- Lower half of the housing round a 5.8 GHz antenna on a racing quadcopter; it also holds the housing on the antenna's stem.
- Datum: the underside of the lower brass lobes, z = 0, on the stem's axis.
- Stem: 3.3 mm thick, straight for 29.6 mm below z = 0.
- Lobes: they reach 12.2 mm from the axis and must stay clear of plastic.
- Upper half: its rim is at z = -2, 34.2 mm outside and 31.8 mm inside. The halves must centre on each other.
- Strong sun, and knocks whenever the craft rolls over.
- The mould may have one slide at most.
- 1,000 a year.

Sunlight and radio decide the material: ASA stands weather and lets the signal through. It is moulded as a shallow dish, 34.2 mm across, with a long collar beneath.

A rollover pulls the housing sideways on the stem. The bore therefore grips about 10 mm of it, from z = -15 to -5, with room for glue. The collar widens from 5.6 to 7.2 mm and blends into the dish, where the bending is greatest.

The dish's floor is 1.2 mm thick and lies 5 mm below the lobes. At the rim, a lip 31.7 mm across rises 1.5 mm into the upper half and centres it, with 0.05 mm of play all round. It ends 0.5 mm below the lobes.

The mould needs no slide. It parts at the rim's shoulder, and a pin in the core forms the bore, which opens from 3.4 to 3.7 mm towards the core so that the pin draws.

The model, in build123d:

```python
"""Radome base. Dish with the collar that is glued on the stem, and a lip that centres the cap.

z is measured from the ground on which the craft stands: the underside of the lower lobes, z = 0 in the brief, is at z = 94 here.
"""

from build123d import *

STEM_D = 3.3
RADOME_D = 34.2
RADOME_WALL = 1.2
RADOME_SPLIT = 92
COLLAR_D, COLLAR_Z, DISH_Z, DISH_R = 5.6, 79, 87.8, 3.8
COLLAR_ROOT_D, COLLAR_BLEND = 7.2, 2
LIP_H, LIP_T = 1.5, 0.9


def rounded_polygon(corners):
    """A face through corners (x, y, radius)."""
    with BuildSketch(mode=Mode.PRIVATE) as shape:
        Polygon(*[c[:2] for c in corners], align=None)
        for x, y, r in corners:
            if r:
                fillet(shape.vertices().sort_by_distance((x, y, 0))[0], r)
    face = shape.sketch.face()
    return face if face.normal_at().Z > 0 else -face


r, w, bore = RADOME_D / 2, RADOME_WALL, STEM_D / 2 + 0.05
lip, top = r - w - 0.05, RADOME_SPLIT + LIP_H
with BuildPart() as base:
    with BuildSketch(Plane.XZ):
        add(rounded_polygon([(bore, COLLAR_Z, 0), (COLLAR_D / 2, COLLAR_Z, 0.3), (COLLAR_ROOT_D / 2, DISH_Z, COLLAR_BLEND), (r - 0.1, DISH_Z, DISH_R), (r, RADOME_SPLIT, 0),
                             (lip, RADOME_SPLIT, 0), (lip - 0.1, top, 0), (lip - LIP_T, top, 0), (lip - LIP_T - 0.15, DISH_Z + w, DISH_R - w - 0.6), (bore + 0.15, DISH_Z + w, 0)]))
    revolve(axis=Axis.Z)

result = base.part
```
